Please design the fixed base of a six-axis welding arm, 1,000 a year, indoors. Datum: foot face and swivel axis, x forward, mm.

- Below: a steel plate with four M16 threads on a 320 square and 10 mm dowels, 12 high, at (120, -166) and (-120, 166).
- Swivel reducer: 170 across, seated facing up at height 126, nine M12 threads on a 130 circle. Its grease must drain.
- Cable sleeve: 65 across, up the axis; its 100 mm flange bolts up against height 104, four M5 on 84.
- Turning: 199 across above height 134, 260 above 152, the turret above 202.
- Connector box at x -210: four M6, 170 x 56, centred at height 122; cables pass through.
- Stop bar, 25 x 20, upright at x -197, gripped from height 120 to 160, one M6. Hit at 206 with 8 kN, 29 in an overrun.
- Small parts: an M5 earth screw from below at (-68, 0), height 104; a cable clip, one M5 from below at (-114, -22), height 62; a zero plate at x 173, height 185, two M4 36 apart; a 6 mm gauge pin from above at (158.8, -54.7) for the swivel's zero.

The shoulder drive alone tilts it with up to 2,340 N m.

The base needs stiffness and tough sockets more than low weight, so it is ductile iron, sand cast foot down round one core, with 13 mm drum walls.

The foot is relieved between its corners, so it stands on four pads that are milled together. The tilting moment puts about 2,340 / (2 x 0.32) = 3.7 kN on each of two anchors, little for M16. One dowel has a round hole. The other has a slot along the line between them, which takes ±1.5 mm of pitch error and still fixes the angle.

The reducer sits on a 22 mm deck, bolted from below. Recesses for O-rings in both deck faces keep grease in, and a drilled way leads it out through a rib to an M12 x 1.5 drain.

At the rear, a block 88 mm wide surrounds the stop bar's 20.4 mm slot. The slot widens to 60 mm above the grip, so the bar can bend in an overrun without touching the casting.

CAD program (FreeCAD, mm):

```python
"""Base. Z = 0 is the underside of the floor plate, 20 below the foot face, so heights here are 20 more than in the brief."""

import math
import FreeCAD as App
import Part
from FreeCAD import Vector

DRAFT, STOCK, LEAD_IN, CUTTER_R = 1.5, 2.5, 0.5, 10
PITCH = {3: 0.5, 4: 0.7, 5: 0.8, 6: 1, 8: 1.25, 10: 1.5, 12: 1.75, 16: 2, 20: 1.5}  # M20 is a fine thread
TAP_DRILL = {3: 2.5, 4: 3.3, 5: 4.2, 6: 5, 8: 6.8, 10: 8.5, 12: 10.2, 16: 14, 20: 18.5}
CLEARANCE = {3: 3.4, 4: 4.5, 5: 5.5, 6: 6.6, 8: 9, 10: 11, 12: 13.5, 16: 18}
COUNTERBORE = {3: 6.5, 4: 8, 5: 10, 6: 11, 8: 15, 10: 18, 12: 20, 16: 34}
DRILL_POINT, JIG_POINT = 140, 118
WASHER = {5: (10, 0.6), 10: (20, 2)}  # outside and thickness: DIN 6798 A under the earth screws, ISO 7089


class Seat:
    """A round machined face or recess: its floor (z toward the tool), its diameter, how far the cut reaches up, and the height and size of its chamfered mouth."""

    def __init__(self, floor, d, high, mouth=0, lead=LEAD_IN):
        self.floor, self.d, self.high, self.mouth, self.lead = floor, d, high, mouth, lead


class Flat:
    """A milled flat, w by h with the cutter's corners."""

    def __init__(self, floor, w, h, high=2 * STOCK):
        self.floor, self.w, self.h, self.high = floor, w, h, high


class Screws:
    """A set of socket screws: the joint face (z toward the heads), their places on it, the length that they grip, the depth of their counterbores, and the thickness of their washers."""

    def __init__(self, face, at, d, length, grip, sunk=0, washer=0):
        self.face, self.at, self.d, self.grip, self.sunk = face, at, d, grip, sunk
        self.thread = length - grip - washer + 2 * PITCH[d]
        self.drilled = self.thread + 2 * PITCH[d]


class Holes:
    """Drilled or reamed holes down from a face."""

    def __init__(self, face, at, d, depth):
        self.face, self.at, self.d, self.depth = face, at, d, depth


class Notch:
    """A milled slot: it runs out along the face's x from its round end at the origin."""

    def __init__(self, face, run, depth, wide):
        self.face, self.run, self.depth, self.wide = face, run, depth, wide


def polar(r, angle, centre=(0, 0)):
    return centre[0] + r * math.cos(math.radians(angle)), centre[1] + r * math.sin(math.radians(angle))


def ring(pcd, count, start=0):
    return [polar(pcd / 2, start + 360 * k / count) for k in range(count)]


def corners(w, h, centre=(0, 0)):
    return [(centre[0] + i * w / 2, centre[1] + j * h / 2) for i, j in ((1, 1), (-1, 1), (-1, -1), (1, -1))]


def plane(origin, x_dir, z_dir):
    return App.Placement(origin, App.Rotation(x_dir, z_dir.cross(x_dir), z_dir, "ZXY"))


def level(z, x=0, y=0, turn=0):
    """The plane square to Z at that height."""
    return App.Placement(Vector(x, y, z), App.Rotation(Vector(0, 0, 1), turn))


def station(x, y=0, z=0):
    """The plane square to X; its own x lies along Y."""
    return plane(Vector(x, y, z), Vector(0, 1, 0), Vector(1, 0, 0))


def flipped(face):
    """The same plane seen from behind; its x stays."""
    return face * App.Placement(Vector(0, 0, 0), App.Rotation(Vector(1, 0, 0), 180))


def shifted(face, x, y, z=0):
    return face * App.Placement(Vector(x, y, z), App.Rotation())


def facing(r, angle, z):
    """The plane that looks outward from the Z axis, at that radius, angle and height."""
    return plane(Vector(*polar(r, angle), z), Vector(0, 0, 1), Vector(*polar(1, angle), 0))


def ring_seat(seat, d):
    """A recess in that seat's floor for an O-ring, which keeps the grease from the screw holes."""
    return Seat(shifted(seat.floor, 0, 0, -RING_RECESS), d, RING_RECESS + 0.5)


J1_CARRIER = 170  # diameter of the cycloidal reducer's carrier
FIT = 0.04  # play on the diameter of a pilot
RING_RECESS = 2
DRAIN_PLUG = (12, 1.5, 10)  # DIN 906 taper plug: thread, pitch, length
CLIP_T = 2
BUNDLE_CLIP = 28
DOWEL_PLAY = 0.02  # a dowel is pressed into one piece and slides into the other
ZERO_PIN = 6
PLATE_T = 20
FOOT = 366
FOOT_CORNER = 14
FOOT_Z, FOOT_PAD, ANCHOR_SQUARE, ANCHOR_SEAT = (30, 46), 77, 320, 44
DRUM_R, DRUM_TOP, IRON_WALL = 178, 221, 13
DECK_Z, J1_SEAT_Z = (124, 150), 146
NECK, NECK_TOP, NECK_END = [(-95, 150), (-210, 105)], 203, -210
NECK_WINDOW, NECK_WINDOW_Z = (136, 110), 120
SLEEVE_D = 65
SLEEVE_FLANGE = (100, 6)
J1_STOP_R = 197
J1_BAR, J1_BAR_Z, J1_BAR_PLAY, J1_BAR_ROOM, J1_BAR_BLOCK = (25, 20), (140, 180, 239), 0.4, 60, 88  # its section; its foot, the top of its slot and its head; the width that it bends in, and that of the block round it
J1_ZERO_AT, ZERO_PLATE, ZERO_PLATE_AT = polar(168, -19), (52, 14, 2), (173, 0, 205)
J1_DRAIN_ANGLE, J1_DRAIN_Z, J1_DRAIN_R = 100, 135, 37  # from under the reducer out through a rib on the deck
FOOT_FACE = Flat(flipped(level(PLATE_T)), FOOT + 30, FOOT + 30)
DECK_FACE = Seat(flipped(level(DECK_Z[0])), 184, 5)
J1_SEAT = Seat(level(J1_SEAT_Z), J1_CARRIER + FIT, 10, DECK_Z[1] - J1_SEAT_Z)
SLEEVE_SEAT = Seat(flipped(level(J1_SEAT_Z + 1)), SLEEVE_D + FIT, 26, J1_SEAT_Z + 1 - DECK_Z[0] - RING_RECESS)
J1_RING_SEAT, SLEEVE_RING_SEAT = ring_seat(J1_SEAT, 84), ring_seat(DECK_FACE, 72)
NECK_FACE = Flat(flipped(station(NECK_END, 0, 116)), 240, 200, 8)
J1_BAR_FLOOR = J1_BAR[0] / 2 - J1_STOP_R
J1_BAR_SEATS = [Flat(flipped(station(J1_BAR_FLOOR, 0, (low + high) / 2)), wide, high - low, J1_BAR[0] + 2)
                for wide, low, high in ((J1_BAR_ROOM, J1_BAR_Z[1], NECK_TOP + CUTTER_R + 2), (J1_BAR[1] + J1_BAR_PLAY, J1_BAR_Z[0] - CUTTER_R - 2, J1_BAR_Z[1] + CUTTER_R + 2))]
J1_BAR_SCREW = Screws(flipped(station(J1_BAR_FLOOR, 0, J1_BAR_Z[0] + 10)), [(0, 0)], 6, 35, J1_BAR[0])  # reached through the connector box
ANCHOR_HOLES = Screws(level(PLATE_T), corners(ANCHOR_SQUARE, ANCHOR_SQUARE), 16, 55, ANCHOR_SEAT - PLATE_T, sunk=4)  # four M16 on a 320 square
J1_CARRIER_SCREWS = Screws(flipped(level(J1_SEAT_Z)), ring(130, 9), 12, 40, J1_SEAT_Z - DECK_Z[0])
SLEEVE_SCREWS = Screws(DECK_FACE.floor, ring(84, 4, 45), 5, 16, SLEEVE_FLANGE[1])
EARTH_SCREW = Screws(DECK_FACE.floor, [(-68, 0)], 5, 10, 1, washer=WASHER[5][1])
BUNDLE_CLIP_SCREW = Screws(flipped(level(82, -114)), [(0, BUNDLE_CLIP / 2 + 8)], 5, 10, CLIP_T)  # on a post under the deck
BOX_SCREWS = Screws(flipped(station(NECK_END, 0, 142)), corners(170, 56), 6, 20, 10)
FOOT_DOWELS = Holes(level(PLATE_T), [(120, -166), (-120, 166)], 10, 13)  # blind in plate and foot, which shut the dowels in
FOOT_DOWEL_HOLE = Holes(flipped(level(PLATE_T, *FOOT_DOWELS.at[0])), [(0, 0)], FOOT_DOWELS.d + DOWEL_PLAY, FOOT_DOWELS.depth)
FOOT_SLOT_RUN, FOOT_SLOT_ANGLE = 3, math.degrees(math.atan2(*FOOT_DOWELS.at[1][::-1]))  # the second dowel only clocks the base: its slot lies along the line of the two
FOOT_SLOT = Notch(flipped(level(PLATE_T, *polar(-FOOT_SLOT_RUN / 2, FOOT_SLOT_ANGLE, FOOT_DOWELS.at[1]), FOOT_SLOT_ANGLE)), FOOT_SLOT_RUN, FOOT_DOWELS.depth, FOOT_DOWEL_HOLE.d)
BASE_ZERO = Holes(level(DRUM_TOP), [J1_ZERO_AT], ZERO_PIN, 12)
ZERO_PLATE_FACE = Flat(station(ZERO_PLATE_AT[0], 0, ZERO_PLATE_AT[2] + 11), 84, 40)
ZERO_PLATE_SCREWS = Screws(station(*ZERO_PLATE_AT), [(-18, 0), (18, 0)], 4, 8, ZERO_PLATE[2])
J1_DRAIN = Holes(facing(DRUM_R - 1.5, J1_DRAIN_ANGLE, J1_DRAIN_Z), [(0, 0)], DRAIN_PLUG[0] - DRAIN_PLUG[1], DRUM_R - 3 - J1_DRAIN_R)
J1_DRAIN_PORT = Holes(J1_RING_SEAT.floor, [polar(J1_DRAIN_R, J1_DRAIN_ANGLE)], 4, J1_SEAT_Z - RING_RECESS - J1_DRAIN_Z)


def outline(points, radius=0, inset=0, z=0):
    """A convex polygon with rounded corners, its points counterclockwise, as a wire at height z with its sides moved in by inset."""
    points = [Vector(x, y, z) for x, y in points]
    turns = []
    for k, p in enumerate(points):
        a = (p - points[k - 1]).normalize()
        b = (points[(k + 1) % len(points)] - p).normalize()
        na, nb = Vector(-a.y, a.x, 0), Vector(-b.y, b.x, 0)
        inward = (na + nb) * (1 / (1 + na.dot(nb)))
        if radius:
            r, centre = radius - inset, p + inward * radius
            turns.append((centre - na * r, centre - (na + nb).normalize() * r, centre - nb * r))
        else:
            turns.append((p + inward * inset,))
    edges = []
    for k, turn in enumerate(turns):
        if radius:
            edges.append(Part.Arc(*turn).toShape())
        edges.append(Part.LineSegment(turn[-1], turns[(k + 1) % len(turns)][0]).toShape())
    return Part.Wire(edges)


def prism(points, radius, face, high, draft=0.0, edge=0):
    """The outline, laid on the plane, raised by high (sunk, if negative) with draft, its far edges rounded."""
    near = outline(points, radius)
    if draft:
        far = outline(points, radius, abs(high) * math.tan(math.radians(draft)), high)
        solid = Part.makeLoft([near, far], True, True)
    else:
        solid = Part.Face(near).extrude(Vector(0, 0, high))
    if edge:
        solid = solid.makeFillet(edge, [e for e in solid.Edges if all(abs(v.Z - high) < 1e-5 for v in e.Vertexes)])
    solid.Placement = face
    return solid


def turned(profile, face=App.Placement()):
    """A profile of (radius, height) revolved about the plane's z."""
    points = [Vector(r, 0, z) for r, z in profile]
    solid = Part.Face(Part.makePolygon(points + points[:1])).revolve(Vector(0, 0, 0), Vector(0, 0, 1), 360)
    solid.Placement = face
    return solid


def boss(d, high, face, draft=DRAFT):
    """A round boss, d across at its top, which lies on the plane."""
    return turned([(0, 0), (d / 2, 0), (d / 2 + high * math.tan(math.radians(draft)), -high), (0, -high)], face)


def block(x, y, z):
    return Part.makeBox(x[1] - x[0], y[1] - y[0], z[1] - z[0], Vector(x[0], y[0], z[0]))


def seat_cutter(s):
    r = s.d / 2
    mouth = [(r, s.mouth - s.lead), (r + s.lead, s.mouth), (r + s.lead, s.mouth + 0.1), (r, s.mouth + 0.1)] if s.mouth else []
    return turned([(0, 0), (r, 0), *mouth, (r, s.high), (0, s.high)], s.floor)


def flat_cutter(f):
    return prism(corners(f.w, f.h), CUTTER_R, f.floor, f.high)


def point(d, angle=DRILL_POINT):
    """The length of a drill's point."""
    return d / 2 / math.tan(math.radians(angle / 2))


def holes(sets, profile):
    """A hole of that profile at each place of each set."""
    return [turned(profile(s), shifted(s.face, *p)) for s in sets for p in s.at]


def clearance_holes(*sets):
    def profile(s):
        r, seat = CLEARANCE[s.d] / 2, COUNTERBORE[s.d] / 2
        top = [(r, s.grip), (seat, s.grip), (seat, s.grip + s.sunk + 0.5), (0, s.grip + s.sunk + 0.5)] if s.sunk else [(r, s.grip + 1), (0, s.grip + 1)]
        return [(0, -0.5), (r, -0.5), *top]

    return holes(sets, profile)


def tapped_holes(*sets):
    """Blind, with the drill's point under the thread."""

    def profile(s):
        r, core = s.d / 2, TAP_DRILL[s.d] / 2
        return [(0, 1), (r, 1), (r, -s.thread), (core, -s.thread), (core, -s.drilled), (0, -s.drilled - point(2 * core))]

    return holes(sets, profile)


def drilled_holes(*sets):
    return holes(sets, lambda h: [(0, 1), (h.d / 2, 1), (h.d / 2, -h.depth), (0, -h.depth - point(h.d))])


def grease_way(way_out, plug):
    """A long hole, tapped at its mouth for that plug."""
    r, thread = plug[0] / 2, plug[2] + 2 * plug[1]
    return holes([way_out], lambda h: [(0, 1), (r, 1), (r, -thread), (h.d / 2, -thread), (h.d / 2, -h.depth), (0, -h.depth - point(h.d, JIG_POINT))])


def notch_cutter(n):
    r = n.wide / 2
    a, b, c, d = Vector(0, r, 0), Vector(0, -r, 0), Vector(n.run, -r, 0), Vector(n.run, r, 0)
    wire = Part.Wire([
        Part.Arc(a, Vector(-r, 0, 0), b).toShape(),
        Part.LineSegment(b, c).toShape(),
        Part.Arc(c, Vector(n.run + r, 0, 0), d).toShape(),
        Part.LineSegment(d, a).toShape(),
    ])
    solid = Part.Face(wire).extrude(Vector(0, 0, -1 - n.depth))
    solid.Placement = shifted(n.face, 0, 0, 1)
    return solid


def neck_outline(inset, end):
    (x0, y0), (_, y1) = NECK
    return [(0, inset - y0 + 10), (0, y0 - inset - 10), (x0, y0 - inset), (end, y1 - inset), (end, inset - y1), (x0, inset - y0)]


def base_casting():
    half, slope = FOOT / 2, math.tan(math.radians(1))
    foot = [(i * a, j * b) for i, j, way in ((1, 1, 1), (-1, 1, -1), (-1, -1, 1), (1, -1, -1)) for a, b in [(half, half - FOOT_CORNER), (half - FOOT_CORNER, half)][::way]]
    top, cup = DRUM_R - (DRUM_TOP - FOOT_Z[1]) * slope, DRUM_R - IRON_WALL - 4

    outside = prism(foot, 6, level(FOOT_Z[0]), FOOT_Z[1] - FOOT_Z[0], DRAFT, 3)
    outside = outside.fuse(prism(foot, 6, level(FOOT_Z[0]), PLATE_T - STOCK - FOOT_Z[0], DRAFT))
    for turn in (0, 90):  # the foot stands on its four corners
        outside = outside.cut(prism(corners(FOOT + 20, FOOT - 2 * FOOT_PAD), 0, level(FOOT_Z[0], turn=turn), -20, -3))
    outside = outside.removeSplitter()
    drum = turned([(0, FOOT_Z[1] - 1), (DRUM_R + 3, FOOT_Z[1] - 1), (DRUM_R + 2.5, FOOT_Z[1] + 1), (DRUM_R + 0.7, FOOT_Z[1] + 3), (DRUM_R, FOOT_Z[1] + 7), (top, DRUM_TOP - 2), (top - 2, DRUM_TOP), (0, DRUM_TOP)])
    outside = outside.fuse(drum).removeSplitter()
    neck = prism(neck_outline(0, NECK_END - STOCK - 8), 8, level(FOOT_Z[0]), NECK_TOP - FOOT_Z[0], 1, 4)
    neck = neck.common(block((NECK_END - STOCK, 0), (-200, 200), (0, 300)))  # a core forms its end
    outside = outside.fuse(neck).removeSplitter()
    outside = outside.cut(turned([(0, DECK_Z[1]), (96, DECK_Z[1]), (112, DECK_Z[1] - 12), (cup - 6, DECK_Z[1] - 12), (cup, DECK_Z[1] - 6), (cup + 2.5, DRUM_TOP + 1), (0, DRUM_TOP + 1)]))
    rib = prism(corners(80, 24, (130, 0)), 0, level(DECK_Z[1] - 14, turn=J1_DRAIN_ANGLE), 10, 10)  # rib for the drain
    outside = outside.fuse(rib).removeSplitter()

    under, wall = DECK_Z[0] - STOCK, DRUM_R - IRON_WALL
    room = turned([(0, -10), (wall - 0.5, -10), (wall + 1, FOOT_Z[0]), (wall - 2, under - 2), (wall - 10, under + 5), (92, under + 5), (79, under), (30, under), (29, DECK_Z[1] + 20), (0, DECK_Z[1] + 20)])
    neck_room = prism(neck_outline(IRON_WALL + 6, NECK_END + 14), 8, level(FOOT_Z[0] + 12), NECK_TOP - FOOT_Z[0] - 32, 1, 5)
    limits = block((-300, -60), (-200, 200), (0, 300))
    limits = limits.cut(Part.makeCylinder(DRUM_R - 1, DRUM_TOP - under - 3, Vector(0, 0, under + 3)))
    limits = limits.cut(Part.makeCylinder(wall - 25, DRUM_TOP))
    room = room.fuse(neck_room.common(limits)).removeSplitter()
    room = room.cut(prism(corners(40, J1_BAR_BLOCK, (J1_BAR_FLOOR - 4, 0)), 8, level(J1_BAR_Z[0]), 50))  # the block that holds the swivel's stop bar
    sill = NECK_WINDOW_Z - NECK_WINDOW[1] / 2
    window = prism(corners(NECK_WINDOW[0], J1_BAR_Z[0] - sill), 16, station(NECK_END + 20, 0, (J1_BAR_Z[0] + sill) / 2), -55)
    room = room.fuse(window).removeSplitter()
    room = room.cut(boss(14, 48, shifted(BUNDLE_CLIP_SCREW.face, *BUNDLE_CLIP_SCREW.at[0]), 3))
    return outside, room


outside, room = base_casting()
base = outside.cut(room).removeSplitter()
for cutters in (
    [flat_cutter(f) for f in (FOOT_FACE, NECK_FACE, ZERO_PLATE_FACE, *J1_BAR_SEATS)],
    [seat_cutter(s) for s in (DECK_FACE, J1_SEAT, SLEEVE_SEAT, J1_RING_SEAT, SLEEVE_RING_SEAT)],
    clearance_holes(ANCHOR_HOLES, J1_CARRIER_SCREWS),
    tapped_holes(SLEEVE_SCREWS, EARTH_SCREW, BUNDLE_CLIP_SCREW, BOX_SCREWS, ZERO_PLATE_SCREWS, J1_BAR_SCREW),
    drilled_holes(FOOT_DOWEL_HOLE, BASE_ZERO, J1_DRAIN_PORT),
    [notch_cutter(FOOT_SLOT)],
    grease_way(J1_DRAIN, DRAIN_PLUG),
):
    base = base.cut(cutters).removeSplitter()

result = base
Part.show(result)
```
